This piece carries the two swinging jaws of a small air gripper and joins them to the body. Datum: the seam with the body, on the centre line; x across the 20 mm width, z up.

- Body tongue: 6.92 mm thick, 4.5 high, full width. A seal retainer in it reaches z = 4.6.
- Two 2 mm m6 dowels, 10 long, join cap and tongue at x = ±7.7, z = 2.4. They are loose in the tongue.
- Jaws 2.1 mm thick turn on two more such dowels at x = ±6, z = 8.9. Their fingers' inner faces stand at x = ±5.9 when parallel, and swing 15° out and 2° in.
- The jaws' inner arms rise to z = 12.9. Around them a 5.5 mm fork rises to z = 12.7.
- Finger screw heads begin at z = 16.5 with the jaws parallel. Outline 20 × 10 mm.
- Load: 18 N on each jaw across the thickness, at z = 23.6.
- Light weight matters; 3,000 a year.

Low mass and a quantity of 3,000 point to aluminium 6061-T6, milled from flat bar and anodised.

A 2.2 mm slit, cut with a disc cutter, guides the jaws with 0.1 mm of play. It runs right through except for a bridge at the top, 10.6 mm wide and 2.5 thick, which ties the cheeks together. The bridge's underside at z = 13.4 clears the raised arms by 0.5 mm. A 6 mm bore gives the fork its room.

Below, a 7 mm gap takes the tongue and leaves two lips 1.5 mm thick. If one lip carries both jaws' load, 36 N × 18.9 mm over 20 × 1.5² / 6 mm³ gives 91 MPa, which this alloy bears.

All four dowels are held here, in holes reamed to 1.98 mm and countersunk on both faces. The top corners are rounded to 3.2 mm.

CAD program (FreeCAD, mm):

```python
"""Head cap."""

import FreeCAD as App
import Part
from FreeCAD import Vector

WIDTH = 20
THICK = 10
SEAM_Z = 24.9
TOP_Z = 40.8
EDGE_BREAK = 0.1
LEAD_IN = 0.3  # at the mouth of the fork's bore
PIN_D = 2
PIN_SINK_D = 2.6
PRESS_HOLE_D = PIN_D - 0.02  # reamed under size, so that the pin stays in
PIVOT_X, PIVOT_Z = 6, 33.8
CROSS_PIN_X, CROSS_PIN_Z = 7.7, 27.3
TONGUE_GAP = 7
TONGUE_H = 4.5
CAP_H = TOP_Z - SEAM_Z
SHOULDER_R = 3.2
JAW_SLOT = 2.2
BRIDGE_X = 5.3
BRIDGE_T = 2.5
TONGUE_ROOM_H = TONGUE_H + 0.2
FORK_ROOM_D = 6
MARK_X, MARK_D, MARK_SINK_D, MARK_DEPTH = -4, 0.4, 0.5, 0.3
FRONT = -THICK / 2
BACK = THICK / 2


def pair(x, z):
    return [(-x, z), (x, z)]


def box_on_base(width, thick, height, z=0):
    return Part.makeBox(width, thick, height, Vector(-width / 2, -thick / 2, z))


def countersunk_hole(x, face_y, z, hole_d, sink_d, depth):
    """Hole with a 90 degree countersink, from a cheek's face inwards."""
    mouth = Vector(x, face_y, z)
    inwards = Vector(0, -face_y, 0)
    hole = Part.makeCylinder(hole_d / 2, depth, mouth, inwards)
    sink = Part.makeCone(sink_d / 2, 0, sink_d / 2, mouth, inwards)
    return hole.fuse(sink)


cap = box_on_base(WIDTH, THICK, CAP_H)
shoulders = [
    e for e in cap.Edges
    if abs(e.CenterOfMass.z - CAP_H) < 1e-5 and abs(abs(e.CenterOfMass.x) - WIDTH / 2) < 1e-5
]
cap = cap.makeFillet(SHOULDER_R, shoulders)
rims = [e for e in cap.Edges if abs(abs(e.CenterOfMass.y) - THICK / 2) < 1e-5]
cap = cap.makeChamfer(EDGE_BREAK, rims)

# room for the tongue and for the rod's fork
cap = cap.cut(box_on_base(WIDTH, TONGUE_GAP, TONGUE_ROOM_H))
cap = cap.cut(Part.makeCylinder(FORK_ROOM_D / 2, CAP_H - BRIDGE_T))
cap = cap.cut(Part.makeCone(FORK_ROOM_D / 2 + LEAD_IN, FORK_ROOM_D / 2, LEAD_IN, Vector(0, 0, TONGUE_ROOM_H)))

# jaw slot: only the bridge joins the two cheeks
slot = box_on_base(WIDTH, JAW_SLOT, CAP_H)
slot = slot.cut(box_on_base(2 * BRIDGE_X, JAW_SLOT, BRIDGE_T, CAP_H - BRIDGE_T))
cap = cap.cut(slot).removeSplitter()

# pivot pins in the cheeks, cross pins in the lips
for face_y in (FRONT, BACK):
    for x, z in pair(PIVOT_X, PIVOT_Z - SEAM_Z) + pair(CROSS_PIN_X, CROSS_PIN_Z - SEAM_Z):
        cap = cap.cut(countersunk_hole(x, face_y, z, PRESS_HOLE_D, PIN_SINK_D, THICK / 2))

# small round recess with a bevelled rim, in the front cheek
cap = cap.cut(countersunk_hole(MARK_X, FRONT, PIVOT_Z - SEAM_Z, MARK_D, MARK_SINK_D, MARK_DEPTH))

result = cap.removeSplitter()
Part.show(result)
```
